- Closes the wire channel under a toy drone's arm, so that two motor leads can't hang out.
- Datum: axis of a 1.11 mm hole in the channel's roof, at the arm's underside; x outward along the arm, z up.
- Recess for the part: x from -7.8 to 8.9, 3.3 wide, 0.8 deep. The channel above it is 2.8 wide, but 3.1 from x -7.8 to -3.8, where the motor's plug passes.
- The hole runs from z 1.7 to 2.8 and is open at the top.
- In the middle of its outer end the recess opens into a window, 1.5 wide, that starts at z -1. Below that stands a solid wall.
- The leads, 0.6 mm thick, pass the hole with their centres 1 mm to either side.
- The only load is the leads' spring, plus knocks in landings. The arm is black nylon.
- It goes on by hand, and must come off again when a motor is changed.
- 400,000 a year, two on each craft.

At 400,000 a year for hand fitting, one moulding that holds itself beats a strip with a screw or glue. I use PA6, like the arm, in a plain two-plate mould.

The strip is 16.55 x 3.2 x 0.8 mm. It fills the recess flush, with 0.05 mm free on each side and about 0.1 at the ends. Its lower long edges are bevelled by 0.25.

The gate, 0.6 wide and 0.5 deep, goes at the top of the outer end, on the centreline. Anywhere else on the edge its stub would jam in the gaps; here up to 0.5 mm of it can stand in the window. To get the stub past the wall below, the cover comes up 0.5 mm inboard, moves out just under the recess, and is then pressed home.

One peg, 1.2 mm across, presses into the 1.11 hole. It stands on the centreline, so each lead passes it with 0.1 mm to spare. A 0.2 bevel leads it in. The peg ends at z 2.65, just inside the open top of the hole, so a thin pin can push the cover off from above.

CAD program (CadQuery, mm):

```python
"""Front arm cover."""

import cadquery as cq

ARM_Z = 10.9
ARM_DIP = (28.4, 32.9, 13.4)
CHANNEL_END = 39.4
CHANNEL_START = {"front": 22.6, "rear": 19.2}
COVER_W, COVER_T = 3.3, 0.8
RING_R = 30.4
COVER_PEG_D, COVER_BEVEL = 1.2, 0.25
end = "front"

start, stop = CHANNEL_START[end] + 0.1 - RING_R, CHANNEL_END - 0.15 - RING_R
strip = (
    cq.Workplane("XY")
    .box(stop - start, COVER_W - 0.1, COVER_T, centered=(False, True, False))
    .translate((start, 0, 0))
    .edges("|X and <Z")
    .chamfer(COVER_BEVEL)
)
peg = (
    cq.Workplane("XY")
    .circle(COVER_PEG_D / 2)
    .extrude(ARM_DIP[2] - ARM_Z + 0.15)
    .faces(">Z")
    .edges()
    .chamfer(0.2)
)

result = strip.union(peg)
```
